The end of a door arm has to be a smooth bearing. A swivel block carrying the door's cover turns and slides on it.

Set your datum at the face that stops the block on the arm's side. The block is 40 mm long with a 16 mm bore and needs 54 mm of travel. A bought M12 x 1.75 domed cap nut, with thread at least 14.4 mm deep, stops it at the far end; it is tightened to 20 N m with thread locker. On the other side, the piece is welded to the arm, an 18 mm round bar with a socket 10 mm in diameter and 13 mm deep in its square end.

The cover and its clamp weigh about 100 N. The fit must stay free when wet and unoiled. Quantity: 2,000 a year.

Block and travel add up to 40 + 54 = 94 mm, and that is the bearing's length. Its diameter is 15.8 mm: 0.2 mm of play in the block, since stainless galls in close fits, and enough over M12 to leave a shoulder for the cap nut.

It is turned from 18 mm 304 bar, the arm's own size. An 8 mm length stays at 18 mm, which makes the block's stop and keeps the weld away from the bearing. Its back edge has a 2.5 mm bevel for the weld, and a spigot, 9.95 mm by 12, centres it in the arm's socket.

The threaded end is 13.9 mm long, so the nut meets the shoulder with at least 0.5 mm left under its dome. A relief 9.4 mm in diameter and 4.3 mm wide clears the thread's run-out. A shallow groove runs round the bearing just before the nut.

The model, in CadQuery:

```python
"""Journal."""

import cadquery as cq

ARM_D = 18
JOURNAL_D, JOURNAL_L = 15.8, 94
RING_D, RING_W, RING_AT = 15, 1.3, 6  # a shallow groove before the cap nut
SHOULDER_L, WELD_BEVEL = 8, 2.5  # the shop turns no bent bar and bends no turned one: the journal is welded on
SPIGOT_D = 9.95
SPIGOT_L = 12
END_D = 12
END_L = 13.9
END_CHAMFER = 1.2
RELIEF_D, RELIEF_W = 9.4, 4.3  # DIN 76-B


def threaded_end():
    return (
        cq.Workplane("XY")
        .circle(RELIEF_D / 2)
        .extrude(RELIEF_W)
        .faces(">Z")
        .workplane()
        .circle(END_D / 2)
        .extrude(END_L - RELIEF_W)
        .faces(">Z")
        .edges()
        .chamfer(END_CHAMFER)
    )


shoulder = (
    cq.Workplane("XY")
    .circle(ARM_D / 2)
    .extrude(-SHOULDER_L)
    .faces("<Z")
    .edges()
    .chamfer(WELD_BEVEL)
)
ring = (
    cq.Workplane("XY", origin=(0, 0, JOURNAL_L - RING_AT))
    .circle(ARM_D / 2)
    .circle(RING_D / 2)
    .extrude(RING_W)
)
spigot = (
    cq.Workplane("XY", origin=(0, 0, -SHOULDER_L))
    .circle(SPIGOT_D / 2)
    .extrude(-SPIGOT_L)
)

journal = (
    shoulder
    .union(cq.Workplane("XY").circle(JOURNAL_D / 2).extrude(JOURNAL_L))
    .cut(ring)
    .union(threaded_end().translate((0, 0, JOURNAL_L)))
    .union(spigot)
)

result = journal
```
